Please design the fin that lies between two rows of flat tubes in a liquid-to-air radiator. The rows are 5.25 mm apart, face to face. Each has two tubes side by side, whose flats lie within 59 mm in the direction of the air, with a 5 mm gap between the tubes. The headers at the tubes' ends are 170.5 mm apart.

One fin passes about 23 W from coolant at up to 60 °C to air that enters at 35 °C and flows through it at about 1.8 m/s. The mean difference is 16 K. The tubes are aluminium with 0.4 mm walls and cannot hold their pressure alone, so the fin must keep their flats from bulging at 2.25 bar. Tubes and fins go through the brazing furnace together. We need 90,000 a year.

The fin has two jobs: surface for the air, and struts between the tubes, whose flats push toward each other under pressure. A square wave does both, because its flat crests braze to the tubes and its upright legs take the push straight. I fold it from 0.1 mm clad 3003 strip, which brings its own filler; at 90,000 a year folding wastes almost nothing.

The legs stand 1.1 mm apart. At 2.25 bar each carries 0.225 x 1.1 / 0.1 = 2.5 MPa in compression, and the tube wall has to bridge only 1 mm. Even if its ends were hinged, a leg would buckle only at π² x 69,000 x 0.1² / (12 x 5.25²) = 21 MPa, eight times as much. The 154 legs give 154 x 5.25 x 59 x 2 = 95,000 mm² of surface, so 23 W at 16 K needs 15 W/m²K, which is little for such narrow passages.

The wave is 5.25 high, to touch both rows, and 59 wide, to cover the flats and no more. Its length is 153 x 1.1 + 0.1 = 168.4 mm, which leaves about 1 mm to each header.

CAD program (CadQuery, mm):

```python
"""Fin."""

import cadquery as cq

ROW_PITCH = 7.25
TUBE_T = 2
FIN_T, FIN_PITCH, FIN_W = 0.1, 1.1, 59  # 23 fins an inch
FIN_H = ROW_PITCH - TUBE_T
FIN_COUNT = 154
height = FIN_H
count = FIN_COUNT

over, under = [], []
for k in range(count):
    x, rising = k * FIN_PITCH, 1 if k % 2 == 0 else -1
    low, high = 0 if k in (0, count - 1) else FIN_T, height - FIN_T
    over += [(x - rising * FIN_T / 2, z) for z in (low, height)[::rising]]
    under += [(x + rising * FIN_T / 2, z) for z in (0, high)[::rising]]

fin = cq.Workplane("XZ").polyline(under + over[::-1]).close().extrude(-FIN_W)

result = fin
```
